Design the lid of a robot's open cargo tray. A servo swings it from shut to fully open.

- It hangs on two arms only. The servo turns one of them; the other swings freely on a plain pivot. Each offers a flat foot, 8 mm from the swing axis, with M3 holes 28 and 52 mm out from the axis and 36 mm either side of the middle.
- The arms' round ends cross the lid's plane up to 16 mm from the axis, so the lid must begin further out than that.
- Shut, it must cover the tray to its front lip, 192 mm from the axis, and rest on the edges of two 3 mm side plates, whose inner faces are 214 mm apart.
- The servo holds 1.05 N m continuously and stalls at 3.2 N m. The lid's own weight may take 0.7 N m at most.
- Used indoors and handled by students; one lid a year.

A flat sheet does the whole job, so there is nothing to fold: the lid is laser-cut 5052, 3 mm thick, and painted white.

It is 220 mm wide, which spans the outer faces of both side plates. With its edges broken, it rests on 2.5 mm of each plate's 3 mm. It starts 20 mm from the axis, clear of the arms' round ends, and runs 215 mm, to 235 mm. That is 43 mm past the tray's lip.

The four 3.4 mm holes sit close together near one edge, and the rest stands free. With no folded rim, thickness alone gives the stiffness. A stalled servo's whole torque enters through the driven arm's foot. Spread at 45 degrees each way over the 24 mm between its two screws, it bends a strip 48 mm wide at the outer one, less the 3.4 mm hole: 3200 / (44.6 x 3²/6) = 48 MPa. That is a quarter of the 190 MPa or so at which 5052-H32 yields.

The sheet weighs 0.38 kg with its centre 127.5 mm out, so it takes 0.48 N m to hold level. The corners are rounded by 2 mm for the hands. Left sharp, the laser-cut edges could cut a student's hand, so they are broken by 0.5 mm all round, on both faces, before the lid is painted.

The part in OpenSCAD (millimetres):

```openscad
// Flap: the tray's lid. x runs out from the swing axis and y from the middle.
//
// The face at z = 3 lies on the arms' feet, 8 mm from the axis, so z = 0 is 11 mm from it.

$fn = 96;
eps = 0.01;

PLATE = 3;
SHEET = 2;
BEND_R = 2;  // inside a bend in SHEET
CLEAR = 3.4;  // M3
FLAP_L = 215;
FLAP_W = 220;
FLAP_R = 2;  // corners
FLAP_START = 20;
FLAP_EDGE = 0.5;  // chamfer of its cut edges, for the hands; made before painting
FITTING_Y = 25;
FITTING_SCREWS = [28, 52];
FITTING_SCREW_OUT = 7;

// From the start of a right-angled bend to the outside of its flange.
bend_out = BEND_R + SHEET;

FLAP_SCREWS = [for (x = FITTING_SCREWS, s = [-1, 1]) [x, s * (FITTING_Y + bend_out + FITTING_SCREW_OUT)]];

module circles(d, points) {
    for (p = points)
        translate(p) circle(d = d);
}

// A corner of the plate, chamfered on both faces.
module corner() {
    cylinder(r = FLAP_R - FLAP_EDGE, h = PLATE);
    translate([0, 0, FLAP_EDGE])
        cylinder(r = FLAP_R, h = PLATE - 2 * FLAP_EDGE);
}

module flap() {
    difference() {
        hull()
            for (x = [FLAP_START + FLAP_R, FLAP_START + FLAP_L - FLAP_R], s = [-1, 1])
                translate([x, s * (FLAP_W / 2 - FLAP_R), 0]) corner();
        translate([0, 0, -eps])
            linear_extrude(PLATE + 2 * eps) circles(CLEAR, FLAP_SCREWS);
    }
}

flap();
```
